Joins two neighbouring AAA cells in a toy's battery bay, the plus of one to the minus of the next. It carries about 90 mA.

- Slot: blind, in the bay's plastic end wall, 18.3 mm wide and 0.5 mm thick at its closed end, open at the other, 10.6 mm deep. The contact is pushed in and must stay without screws or glue.
- Cell axes: 5.4 mm to each side of the slot's middle and 5.3 mm from its closed end.
- Plus end: the cell's pip, 1.2 mm high, reaches the contact through a window 4.4 mm wide, which runs out to the slot's open end; the minus end has the same. At the cell's axis the wall's face toward the cell lies 1.3 mm in front of the contact's plate. A cell put in backwards must not touch.
- Minus end: a coil spring, 2.8 mm inside, is centred on the contact and soldered to it. It presses with 4 N.

Two a toy makes 200,000 a year. Indoor use; the surface must take solder and not rust.

Current is tiny, so plain steel conducts well enough and costs less than brass. It is DC01 strip, 0.3 mm thick, nickel plated for solder and against rust, and stamped in a die that blanks and embosses it.

The plate is 18.2 x 10.3 mm and fills the slot. On each short edge a barb stands out 0.2 mm, so the plate is 18.6 mm over the barbs in an 18.3 mm slot. They slope toward the closed end and bite when pulled back.

Two bosses lie on the cell axes, 0.7 mm high. Their tips end 0.6 mm behind the wall's face: a pip of 1.2 mm reaches them, the flat end of a reversed cell can't. The same boss, 2.7 mm across its base, centres the 2.8 mm bore of the spring for soldering, so one shape serves both poles and the spring can go on either boss.

The part in CadQuery (millimetres):

```python
"""Bridge contact. Origin on its back, in the middle of the edge at the slot's open end; Y points to the closed end, Z to the cells."""

import cadquery as cq

BELLY_Z = 4.5
CELL_PITCH = 10.8
DOOR_THICK = 1.5
LEDGE_Z = BELLY_Z + DOOR_THICK
CELL_Z = LEDGE_Z + 5.3
BAY_TOP = LEDGE_Z + 10.6
PLATE_THICK = 0.3
PLATE_WIDTH = 7.4
PLATE_HEIGHT = 10.3
PLATE_Z = BAY_TOP - PLATE_HEIGHT
PIP_D, PIP_HEIGHT = 1.3, 0.7
LUG_WIDTH = 2.4
LUG_LENGTH = 1.6
BARB = 0.2  # on each edge of the plate; it bites into the slot
BARB_Y = 2.5
BARB_LENGTH = 1.5


def contact_outline(cells):
    """A contact plate's corners, anticlockwise, each with its radius; only a plate for one cell has a solder lug."""
    half = (PLATE_WIDTH + (cells - 1) * CELL_PITCH) / 2
    edge = [(half, 0, 0.5), (half, BARB_Y, 0.1), (half + BARB, BARB_Y + 0.2, 0.1), (half, BARB_Y + BARB_LENGTH, 0.1), (half, PLATE_HEIGHT, 0.5)]
    top = PLATE_HEIGHT + LUG_LENGTH
    lug = [(half, top, 0.5), (half - LUG_WIDTH, top, 0.5), (half - LUG_WIDTH, PLATE_HEIGHT, 0.3)]
    return (edge[:-1] + lug if cells == 1 else edge) + [(-x, y, r) for x, y, r in edge[::-1]]


def contact_pips(cells):
    return [((k - (cells - 1) / 2) * CELL_PITCH, CELL_Z - PLATE_Z) for k in range(cells)]


cells = 2

outline = contact_outline(cells)
plate = cq.Workplane("XY").polyline([(x, y) for x, y, _ in outline]).close().extrude(PLATE_THICK)
for x, y, r in outline:
    plate = plate.edges("|Z").edges(cq.selectors.NearestToPointSelector((x, y, PLATE_THICK / 2))).fillet(r)

pip = cq.Solid.makeCone(PIP_D / 2 + PIP_HEIGHT, PIP_D / 2, PIP_HEIGHT)
pips = cq.Workplane("XY").pushPoints(contact_pips(cells)).eachpoint(lambda loc: pip.moved(loc))

result = plate.union(pips.translate((0, 0, PLATE_THICK))).cut(pips)
```
